We need 300 holders a year for three AAA cells (at most 10.5 x 44.5 mm), wired in series, in a small indoor robot. The holder stands on a 44 x 68 mm platform, lid down, and bears a controller on a 34 mm wide pad and a 10 N press on top. Stock contacts are pushed in from below: plates 0.4 mm thick and 9 mm high, 9 mm wide for one cell and 19.8 for two, with a barb 0.6 mm proud, a 1.2 mm plus button, and springs that work at 5 mm. A cell put in backwards must not touch a button. Two 1.2 mm leads leave at the rear. From the centre of the base, the lid is a 6 mm high tray, 35.6 mm wide inside, that slides forward 4 mm; its 6.5 x 1.3 mm tabs are at x = ±11.75, z = 2.8 in front and x = 0, z = 4 behind, and its click seats are 26 mm ahead of centre. Its sides start 28.25 mm ahead of centre, and its floor, 32.2 mm wide there, 29.55 mm. On the floor stand runners under the cells, up to z = 3.95, and lower posts that carry the front tabs.

The box is sintered in PA12, because a mould doesn't pay for 300, and every hollow is open to let the powder out. Outside it is 38 x 63 x 16 mm, and its flat top takes the pad.

The cells lie side by side at 10.8 mm pitch, with ribs between them. The bay is 51.3 mm long: cell, spring, button and two plates. The plates slide into 0.65 mm slots, where pockets catch their barbs. Keepers at both ends stand 0.4 mm proud of the plus buttons. A cell's raised pole passes the 7 mm window between them, but its flat end stops short.

Ducts along the ceiling take the leads to a room behind the bay. There they wind round a 2.4 mm post, so a pull doesn't reach the solder, and leave by a slot that is open below.

A lip 35.1 mm wide guides the lid with 0.25 mm of play a side. Slots of 7 x 1.8 mm take its tabs, and two side nubs bite 0.35 mm into its walls.

The model, in FreeCAD:

```python
"""Battery box."""

import FreeCAD as App
import Part
from FreeCAD import Vector

SIDES = (1, -1)
BOX_W = 38
BOX_L = 63
BOX_H = 16
BOX_R = 2
BOX_EDGE_R = 1.5
LID_FRONT, LID_H = -28.5, 6
SLOT_W, SLOT_H, SLOT_PITCH, SLOT_Z = 7, 1.8, 23.5, 2.8
WALL = 1.2
END_WALL = 1.7
PLAY = 0.25
BAY_Z = 4.2
REAR_SLOT_Z = 4
CLICK_D = 3
CLICK_H = 0.35
CLICK_Y = -26
CLICK_Z = 4
CELL_L = 44.3
CELL_PITCH = 10.8
CELL_Z = 9.4
RIB_H = 2.8
CONTACT_W = 9
CONTACT_T = 0.4
BUTTON_H = 1.2
BARB_W, BARB_L, BARB_H = 2, 4, 0.6
KEEPER_PROUD, WINDOW_W = 0.4, 7  # the keepers hold a reversed cell off the plus button
SPRING_L = 5
POST_D, DUCT_W, OUTLET_X, OUTLET_W, OUTLET_Z = 2.4, 3, -13.5, 3, 7.5
LIP_W, LIP_L, LIP_Z = BOX_W - 2 * (WALL + PLAY), BOX_L - 2 * (WALL + PLAY), WALL + PLAY
BAY_W, BAY_L = LIP_W - 2 * WALL, CELL_L + SPRING_L + BUTTON_H + 2 * CONTACT_T
BAY_FRONT = END_WALL - BOX_L / 2
BAY_REAR = BAY_FRONT + BAY_L
ROOM_FRONT, ROOM_REAR = BAY_REAR + END_WALL, LIP_L / 2 - WALL
POST_Y = (ROOM_FRONT + ROOM_REAR) / 2
CLICKS = [(side * (BOX_W / 2 - WALL + CLICK_H - CLICK_D / 2), CLICK_Y) for side in SIDES]
WIRE_D = 1.2

# each end of the bay, with its direction into the bay
FRONT = -1
REAR = 1
BAY_START = (BAY_FRONT, REAR)
BAY_END = (BAY_REAR, FRONT)
LINKS = [(BAY_START, CELL_PITCH / 2), (BAY_END, -CELL_PITCH / 2)]
TERMINALS = [(BAY_START, -CELL_PITCH), (BAY_END, CELL_PITCH)]


def block(width, length, height, x, y, z):
    """A box centred on x that runs rearward from y and up from z."""
    return Part.makeBox(width, length, height, Vector(x - width / 2, y, z))


def round_corners(shape, radius):
    """Fillet the upright edges."""
    return shape.makeFillet(radius, [e for e in shape.Edges if e.BoundBox.ZLength > 1])


def box_outside():
    outside = round_corners(block(BOX_W, BOX_L, BOX_H, 0, -BOX_L / 2, 0), BOX_R)
    return outside.makeFillet(BOX_EDGE_R, [e for e in outside.Edges if e.BoundBox.ZLength < 1])


def lid_room():
    """The lid's share of the outside."""
    room = block(BOX_W + 2, BOX_L, LID_H, 0, LID_FRONT, 0)
    return room.fuse(block(BAY_W, BOX_L, WALL, 0, BAY_FRONT, 0))


def box_hollow():
    # The room inside the box
    top, keeper = BOX_H - WALL, CONTACT_T + BUTTON_H + KEEPER_PROUD

    # the bay, with two ribs between the cells
    hollow = block(BAY_W, BAY_L - 2 * keeper, top, 0, BAY_FRONT + keeper, 0)
    for side in SIDES:
        hollow = hollow.cut(block(WALL, BAY_L, RIB_H, side * CELL_PITCH / 2, BAY_FRONT, top - RIB_H))

    # windows between the keepers
    spaces = [
        block(WINDOW_W, BAY_L, CELL_Z + WINDOW_W / 2, x, BAY_FRONT, 0)
        for x in (-CELL_PITCH, 0, CELL_PITCH)
    ]

    for plates, width in ((LINKS, CONTACT_W + CELL_PITCH), (TERMINALS, CONTACT_W)):  # slots and barb seats
        for (y, inward), x in plates:
            depth = CONTACT_T + PLAY
            spaces.append(
                block(width + 2 * PLAY, depth, 2 * (CELL_Z - BAY_Z), x, min(y, y + inward * depth), BAY_Z)
            )
            spaces.append(
                block(BARB_W + 2 * PLAY, BARB_H, BARB_L, x, min(y, y - inward * BARB_H), CELL_Z - BARB_L / 2)
            )

    # ducts for the leads
    for side in SIDES:
        spaces.append(
            block(DUCT_W, BAY_L + END_WALL, DUCT_W, side * (BAY_W - DUCT_W) / 2, BAY_FRONT, top - DUCT_W)
        )

    # room behind the bay, with a post for strain relief
    behind = block(BAY_W, ROOM_REAR - ROOM_FRONT, top, 0, ROOM_FRONT, 0)
    spaces.append(behind.cut(Part.makeCylinder(POST_D / 2, top, Vector(0, POST_Y, 0))))
    spaces.append(block(OUTLET_W, BOX_L / 2, OUTLET_Z + WIRE_D, OUTLET_X, POST_Y, 0))

    # the lid's runners and posts slide under it all
    spaces.append(block(BAY_W, ROOM_REAR - BAY_FRONT, BAY_Z, 0, BAY_FRONT, 0))
    return hollow.multiFuse(spaces).removeSplitter()


box = box_outside().cut(lid_room())

# the lip that the lid slides on
lip = round_corners(block(LIP_W, LIP_L, LID_H - LIP_Z, 0, -LIP_L / 2, LIP_Z), BOX_R - WALL - PLAY)
box = box.fuse(lip)

# a nub on each side clicks into the lid
for x, y in CLICKS:
    box = box.fuse(Part.makeCylinder(CLICK_D / 2, LID_H - CLICK_Z, Vector(x, y, CLICK_Z)))
box = box.removeSplitter().cut(box_hollow())

# slots for the lid's tabs
for side in SIDES:
    box = box.cut(
        block(
            SLOT_W, 2 * END_WALL, SLOT_H,
            side * SLOT_PITCH / 2, -BOX_L / 2 - END_WALL, SLOT_Z - SLOT_H / 2,
        )
    )
# and for its rear tab
box = box.cut(block(SLOT_W, 2 * WALL, SLOT_H, 0, LIP_L / 2 - WALL, REAR_SLOT_Z - SLOT_H / 2))

result = box.removeSplitter()
Part.show(result)
```
